Our rover steers each wheel through a bought worm, and this shaft joins that worm to its motor. Positions run along the shaft from the steering axis, positive away from the motor.

| Neighbour | Position |
|---|---|
| Motor shaft, 6 mm with a flat | enters from the motor's side, ends at -14.5 |
| Motor's pilot | ends at -33.5; stay clear |
| Bearing 12 x 28 x 8, takes thrust both ways | -31 to -23 |
| Worm, bore 8, with a 3 mm cross hole at 14.5 | -11 to 18 |
| Bearing 6 x 13 x 5, free to float in its housing | 21 to 26 |

The housing is open for a tool from -22 to 22. Beyond the far bearing a 9 mm hole runs out through the housing's side, whose face is at 27.

Thrust is 400 N at peak steering torque and 470 N in a knock, either way. The worm takes up to 0.6 N m. Four a year.

The neighbours give a row of bores, and the shaft steps down through them: 12 mm for the thrust bearing, 16 for a shoulder, 8 through the worm and 6 for the floating bearing. It is 60 mm long and turned from 303 stainless. The loads are small, so it needs no hardening.

The 16 mm body, from -23 to -11, takes thrust from the worm at one end and passes it to the bearing at the other. For the other direction a circlip groove locks the bearing, and a 3 mm cross hole takes a pin through worm and shaft. The pin sees 400 N of thrust and 0.6 N m / 4 mm = 150 N across, about 430 N together, or 470 N in a knock.

The motor's end is reamed to 6 mm, 19 mm deep. An M3 set screw at -17 bears on the flat through the thick body, where a tool reaches it. The bearing seats are a few microns over size for a press fit.

The part in FreeCAD (millimetres):

```python
"""Worm shaft."""

import math
import FreeCAD as App
import Part
from FreeCAD import Vector

SLIP = 0.04  # half of it comes off the worm's seat
TIGHT = 0.012  # interference of a pressed outer ring; half of it for an inner ring
X = Vector(1, 0, 0)
Z = Vector(0, 0, 1)


def cut_holes(shape, *chart):
    for size, depth, out, point in chart:
        shape = shape.cut(Part.makeCylinder(size / 2, depth, point, -out))
    return shape


def outline(*steps):
    """(radius, z) along cylinders (diameter, from z, to z, chamfer at from, chamfer at to); a bore's chamfers are negative."""
    points = []
    for d, z0, z1, *edges in steps:
        c0, c1 = edges or (0, 0)
        points += [(d / 2 - c0, z0), (d / 2, z0 + abs(c0)), (d / 2, z1 - abs(c1)), (d / 2 - c1, z1)]
    return [p for k, p in enumerate(points) if k == 0 or math.dist(p, points[k - 1]) > 1e-6]


def revolved(points):
    section = Part.Face(Part.makePolygon([Vector(r, 0, z) for r, z in points + points[:1]]))
    return section.revolve(Vector(0, 0, 0), Z, 360)


def turned(outer):
    return revolved(outer + [(0, outer[-1][1]), (0, outer[0][1])])


def cut_groove(shape, d, floor_d, z0, z1):
    return shape.cut(revolved([(d / 2, z0), (d / 2, z1), (floor_d / 2, z1), (floor_d / 2, z0)]))


HEAD_W = 54
HEAD_SIDE = HEAD_W / 2
WORM_L = 22
WORM_END_BEARING, WORM_MOTOR_BEARING = (6, 13, 5), (12, 28, 8)
WORM_SEAT = HEAD_SIDE - 0.8
WORM_LIP = 4 - HEAD_SIDE
WORM_BODY, WORM_SET_Z, WORM_BORE, WORM_BORE_DEPTH = 16, -17, 6, 19
WORM_SPINDLE = 8
WORM_HUB_L = 7
WORM_PIN = 3
WORM_PIN_Z, WORM_RING = WORM_L / 2 + WORM_HUB_L / 2, WORM_LIP - WORM_MOTOR_BEARING[2]
WORM_END, WORM_SHOULDER = WORM_RING - 2, WORM_SEAT - WORM_END_BEARING[2] - 0.3
WORM_SHAFT_OUT = outline((WORM_MOTOR_BEARING[0] + TIGHT / 2, WORM_END, WORM_LIP, 0.3, 0), (WORM_BODY, WORM_LIP, -WORM_L / 2, 0.5, 0.5),
                         (WORM_SPINDLE - SLIP / 2, -WORM_L / 2, WORM_SHOULDER, 0, 0.3), (WORM_END_BEARING[0] + TIGHT / 2, WORM_SHOULDER, HEAD_SIDE, 0, 0.4))
WORM_GROOVE = (WORM_MOTOR_BEARING[0] + TIGHT / 2, 11.5, WORM_RING - 1.1, WORM_RING)  # DIN 471
WORM_HOLES = [(WORM_BORE, WORM_BORE_DEPTH, -Z, Vector(0, 0, WORM_END)),
              (3, WORM_BODY / 2, X, Vector(WORM_BODY / 2, 0, WORM_SET_Z)),
              (WORM_PIN, WORM_SPINDLE, X, Vector(WORM_SPINDLE / 2, 0, WORM_PIN_Z))]

shaft = turned(WORM_SHAFT_OUT)
shaft = cut_groove(shaft, *WORM_GROOVE)
shaft = cut_holes(shaft, *WORM_HOLES)

result = shaft
Part.show(result)
```
